Make the top and end skirts of a rotary mower's cutting chamber, for 300 machines a year. Use the cutter's axis and the plane of its blades as datum. The blades sweep a 550 mm circle. Side plates close the chamber, 566 mm apart inside. A 94 mm pulley on the cutter's hub turns in the top. Three M8 engine bolts on a 203 mm circle about the axis, one of them straight ahead of it, pass up through the top and a stand welded above it into the engine. Rubber flaps hang on eleven M6 bolts at 50 mm pitch, front and rear, each row backed by a welded 3 mm strip; they reach 38 and 82 mm below the skirts and may fold inward, but must not touch the blades. Raised, the chamber must stay under rails 48 mm above the blades and, from 354 mm behind the axis, under nuts and screw ends at 41 mm. Engine and generator weigh about 21 kg.

The flaps set the length. Folded in, they need more than 38 mm in front of the blades and 82 behind. I put the skirts 322 ahead of and 366 behind the axis, which leaves 44 and 88 inside.

The top lies 43 mm above the blades, 5 under the rails. Kept flat to the rear, it would hit the nuts, so from 318 mm back it slopes down to the rear skirt. The front has a slope too. The whole is one strip of 3 mm S235, laser cut and folded four times, all bends parallel, which a press brake does simply.

The hub's hole is 98 mm, only 2 mm wider all round than the pulley, so little grass or stone gets out at the top. The flap holes are tapped M6 through skirt and backing strip together, for 6 mm of thread. That is done after welding, so the two threads run on.

CAD program (FreeCAD, mm):

```python
"""Deck. Closed over the cutting chamber: only the hub, in a close hole, and the three engine bolts come through.
X points forward and Z up; the origin lies 13 behind the cutter's axis and 200 below the plane of its blades."""

import FreeCAD as App
import Part
from FreeCAD import Vector
from math import atan2, cos, degrees, radians, sin, tan

SHEET_T = 3
EDGE_BREAK = 0.3  # on the strip's outer edges, which a hand meets
CLEAR = {3: 3.4, 4: 4.5, 5: 5.5, 6: 6.6, 8: 9, 10: 11, 12: 13}  # clearance holes, ISO 273
DECK_TOP = 243
SKIRT_BOTTOM = 196
DECK_Y = 286
DECK_X, DECK_KNEES = (-353, -305, 309, 335), (220, 228)
FLAP_BOLTS = 11
FLAP_PITCH = 50
FLAP_BOLT_Z = (213, 205)
ENGINE_X = 13
ENGINE_PCD = 203
PULLEY_D = 94
ENGINE_BOLTS = [(ENGINE_PCD / 2 * cos(radians(a)), ENGINE_PCD / 2 * sin(radians(a))) for a in (0, 120, 240)]
ENGINE_HOLES = [(ENGINE_X + x, y) for x, y in ENGINE_BOLTS]


def polar(radius, angle, centre=(0, 0)):
    return centre[0] + radius * cos(radians(angle)), centre[1] + radius * sin(radians(angle))


def heading(a, b):
    return degrees(atan2(b[1] - a[1], b[0] - a[0]))


def outline(*corners):
    """A face through corners (x, z); a third number rounds that corner."""
    points, runs = [Vector(c[0], 0, c[1]) for c in corners], []
    for k, (corner, p) in enumerate(zip(corners, points)):
        if len(corner) < 3:
            runs.append((p,))
            continue
        a, b = (points[k - 1] - p).normalize(), (points[(k + 1) % len(points)] - p).normalize()
        r, half = corner[2], a.getAngle(b) / 2
        runs.append((p + a * (r / tan(half)), p + (a + b).normalize() * (r / sin(half) - r), p + b * (r / tan(half))))
    edges = []
    for run, following in zip(runs, runs[1:] + runs[:1]):
        if len(run) == 3:
            edges.append(Part.Arc(*run).toShape())
        edges.append(Part.LineSegment(run[-1], following[0]).toShape())
    return Part.Face(Part.Wire(edges))


def inset(points, t):
    """A line of points moved t to its left."""
    ways = [heading(a, b) for a, b in zip(points, points[1:])]
    turns = [(after - before + 180) % 360 - 180 for before, after in zip(ways[:1] + ways, ways + ways[-1:])]
    return [polar(t / cos(radians(turn / 2)), before + 90 + turn / 2, p) for p, before, turn in zip(points, ways[:1] + ways, turns)]


def folded(points, t, r=None):
    """The section of a sheet whose one face runs through points; the metal lies to the left, and bends have the inside radius r (t if left out)."""
    r, near, far = r or t, list(points), inset(points, t)
    for k in range(1, len(points) - 1):
        left = (heading(*points[k:k + 2]) - heading(*points[k - 1:k + 1])) % 360 < 180
        near[k], far[k] = (*near[k], r + t * left), (*far[k], r + t * (not left))
    return outline(*near, *far[::-1])


DECK_LINE = ((DECK_X[3], SKIRT_BOTTOM), (DECK_X[3], DECK_KNEES[1]), (DECK_X[2], DECK_TOP), (DECK_X[1], DECK_TOP), (DECK_X[0], DECK_KNEES[0]), (DECK_X[0], SKIRT_BOTTOM))
FLAP_ROWS = ((DECK_X[3], FLAP_BOLT_Z[0]), (DECK_X[0], FLAP_BOLT_Z[1]))
FLAP_HOLES = [(k - (FLAP_BOLTS - 1) / 2) * FLAP_PITCH for k in range(FLAP_BOLTS)]

half_width = DECK_Y - SHEET_T
section = folded(DECK_LINE, SHEET_T)
section.translate(Vector(0, -half_width, 0))
part = section.extrude(Vector(0, 2 * half_width, 0))

# The square edges along the cuts of the sheet, on both of its faces
cut_edges = [
    e for e in part.Edges
    if (abs(abs(e.CenterOfMass.y) - half_width) < 0.001 or abs(e.CenterOfMass.z - SKIRT_BOTTOM) < 0.001)
    and abs(e.Length - SHEET_T) > 0.1
]
part = part.makeChamfer(EDGE_BREAK, cut_edges)

drill_z = DECK_TOP - 2 * SHEET_T
holes = [Part.makeCylinder(PULLEY_D / 2 + 2, 3 * SHEET_T, Vector(ENGINE_X, 0, drill_z))]
for x, y in ENGINE_HOLES:
    holes.append(Part.makeCylinder(CLEAR[8] / 2, 3 * SHEET_T, Vector(x, y, drill_z)))
for x, z in FLAP_ROWS:  # tapped M6
    for y in FLAP_HOLES:
        holes.append(Part.makeCylinder(3, 4 * SHEET_T, Vector(x - 2 * SHEET_T, y, z), Vector(1, 0, 0)))

result = part.cut(holes)
Part.show(result)
```
